- Catches oil droplets and vapour in the side arm of a diffusion pump, while the pumped gas still gets past.
- Pipe: upright, 21 mm bore, water-cooled from outside.
- Rod: 3 mm in diameter, on the pipe's axis. Three of these plates sit on it 35 mm apart, each turned half round from the last.
- Together they must block the straight view along the pipe, except for a narrow gap at the wall.
- Rod and plates are pulled out through the pipe's top for cleaning.
- Surroundings: hot silicone oil vapour at about 0.1 mbar, and solvent at cleaning. There is no load beyond handling.
- 600 a year, three to a pump.

Gas has to swing from side to side while oil, flying straight, hits metal. Each plate is therefore a disc with one side cut off, and the next faces the other way.

- **Cut.** It runs 3.5 mm past the centre, so neighbouring plates overlap by 7 mm across the middle and close the straight path. It also leaves 1.9 mm of metal beside the rod's hole; a cut through the centre would open the hole.
- **Gas path.** About 100 mm² of the pipe's 346 mm² stays open beside each plate.
- **Diameter 20 mm.** The 0.5 mm gap at the wall lets the plates slide out and lets oil run down past them.
- **Hole 3.2 mm.** The rod slips through before welding.

I laser-cut the plates from 1.5 mm 304L sheet, which stands the oil and solvent bare and welds to the rod. They are flat, so one shape serves all three places.

CAD program (CadQuery, mm):

```python
"""Baffle plate."""

import cadquery as cq

PLAY = 0.2
SHEET = 1.5
ARM_D = 25
ARM_WALL = 2
BAFFLE_ROD = 3


def ring(d, hole, length):
    return cq.Workplane("XY").circle(d / 2).circle(hole / 2).extrude(length)


# everything beyond x = -3.5 is cut away
result = ring(ARM_D - 2 * ARM_WALL - 1, BAFFLE_ROD + PLAY, SHEET).intersect(
    cq.Workplane("XY", origin=(-3.5, 0, 0)).box(
        2 * ARM_D, 2 * ARM_D, SHEET, centered=(False, True, False)
    )
)
```
